In a robot's forearm a long hollow shaft drives the wrist's roll reducer. It is made in two lengths; this is the front one. Measure from the joint face between them.

- The rear length is 51 mm outside. A spigot, 43.97 mm in diameter and 20 mm long, projects from its joint face. The two become one shaft, dressed flush.
- The reducer's input gear begins at 225 mm and is 70 mm long. Its bore is 45.06 mm, with a keyway for a 5 × 5 mm key. The gear must have a definite place along the shaft and stay on it when the reducer is drawn off.
- Another shaft, 33 mm in diameter, turns separately inside the whole length.
- Peak torque is 70 N m at up to 1,900 rpm, in oil at the gear.
- 1,500 a year.

The inner shaft sets the bore: 36 mm leaves 1.5 mm all round. The outside stays at the tube's 51 mm up to 225 mm, where it steps down to a ground 45.012 mm seat. That shoulder locates the gear. The remaining gap of about 0.05 mm suits retaining compound, and the seat runs 51 mm into the gear.

Torque is modest. On the 45/36 mm section it gives about 7 MPa. A closed keyway, 20 mm long and 2.5 mm deep, leaves 2 mm of wall beneath it, so I use a low key seat rather than the usual depth.

At the joint a 44 mm socket, 20.2 mm deep, slips over the spigot and aligns the lengths. A 2 mm bevel makes half of the weld's vee. The part is turned from 42CrMo4 tube, and the seat is ground after welding, which removes the weld's distortion. This steel hardens and cracks if it is welded cold, so both lengths are preheated to about 300 °C, and the joint is stress-relieved before grinding.

The part in OpenSCAD (millimetres):

```openscad
// Roll tube end. z runs toward the gear from the far end of the rear length, so the joint face is at z = 812.

$fn = 192;
eps = 0.01;

LEAD = 0.8;  // lead-in chamfer of seats
SNUG = 0.012;  // interference at a ball bearing's seats, k5 and N7, and of a dowel

// DIN 6885, a low key on the roll tube
KEY_WIDE = 5;
KEY_DEEP = 2.5;
LONG_KEY = 20;

FOREARM_END = 950;
J4_RV_SPIGOT_L = 25;
TUBE_END_X = FOREARM_END + 26;
CONE_L = 3;
SPLICE_L = 20;  // each tube is turned in two lengths, which are welded in a vee over a spigot, dressed flush and then ground
SPLICE_VEE = 2;

// Roll tube
d = 45;
bore = 36;
bar = 51;
start = -112;
end = TUBE_END_X;
splice = 700;

long = end - start;
joint = splice - start;
shoulder = FOREARM_END - J4_RV_SPIGOT_L - start;
seat = d + SNUG;
socket = round((bar + bore) / 2) / 2;


// A closed keyway on the +x side of a shaft along z.
module key_seat(shaft, z, long) {
    translate([shaft / 2 - KEY_DEEP, 0, z])
        rotate([90, 0, 90])
            linear_extrude(KEY_DEEP + 1)
                hull()
                    for (s = [-1, 1])
                        translate([0, s * (long - KEY_WIDE) / 2])
                            circle(d = KEY_WIDE);
}


// The front length, as (radius, height).
module tube() {
    rotate_extrude()
        polygon([
            [bore / 2, joint + SPLICE_L + 0.2],
            [socket, joint + SPLICE_L + 0.2],
            [socket, joint],
            [bar / 2 - SPLICE_VEE, joint],
            [bar / 2, joint + SPLICE_VEE],
            [bar / 2, shoulder],
            [seat / 2, shoulder],
            [seat / 2, long - CONE_L],
            [seat / 2 - LEAD, long],
            [bore / 2, long]
        ]);
}


difference() {
    tube();
    key_seat(d, end - 15 - start, LONG_KEY);
}
```
